Four small anchors, 1200 a year, hold the sheet steel housing of a laboratory testing machine down on its 6 mm floor plate, against knocks and the housing's own weight only. Taking the plate's top face as datum, each anchor is fixed to the inner edge of the housing's 1.5 mm foot flange, which lies on the plate, and drops with the housing into a slot 21 mm long and 8 mm wide whose outer wall is in line with that edge; an M3 screw comes from outside through 16 mm of plate, 3 mm below the datum, and nobody can hold a nut behind it, while the bench lies 28 mm below the datum.

With no access for a nut, the anchor itself carries the thread. It is a flat tab of DC01, 20 × 16 × 3 mm, laser cut, tapped M3 and coated together with the housing, with the thread plugged to keep the paint out. Three millimetres gives the thread six turns.

The 20 mm width leaves 0.5 mm at each end of the slot, so the lugs also place the housing along the plate. The screw pulls the tab's face against the slot's outer wall.

Of the 16 mm height, 8 mm stands above the plate's top. That is 6.5 mm more than the flange, which makes an inside corner 20 mm long for the weld. The other 8 mm reaches down through the plate and 2 mm out below it. Ending flush with the underside would leave only 1.5 mm of steel under the thread; this way there is 3.5 mm.

The part in FreeCAD (millimetres):

```python
"""Housing lug. x points up and z outward; the origin lies on the thread's axis in the tab's outer face, 3 mm below the floor plate's top."""

import FreeCAD as App
import Part
from FreeCAD import Vector

FLOOR_T = 6
LUG_W = 20
LUG_H = 16
LUG_T = 3

lug = Part.makeBox(LUG_H, LUG_W, LUG_T, Vector(-FLOOR_T / 2 - 2, -LUG_W / 2, -LUG_T))
hole = Part.makeCylinder(3 / 2, LUG_T, Vector(0, 0, -LUG_T))

result = lug.cut(hole)
Part.show(result)
```
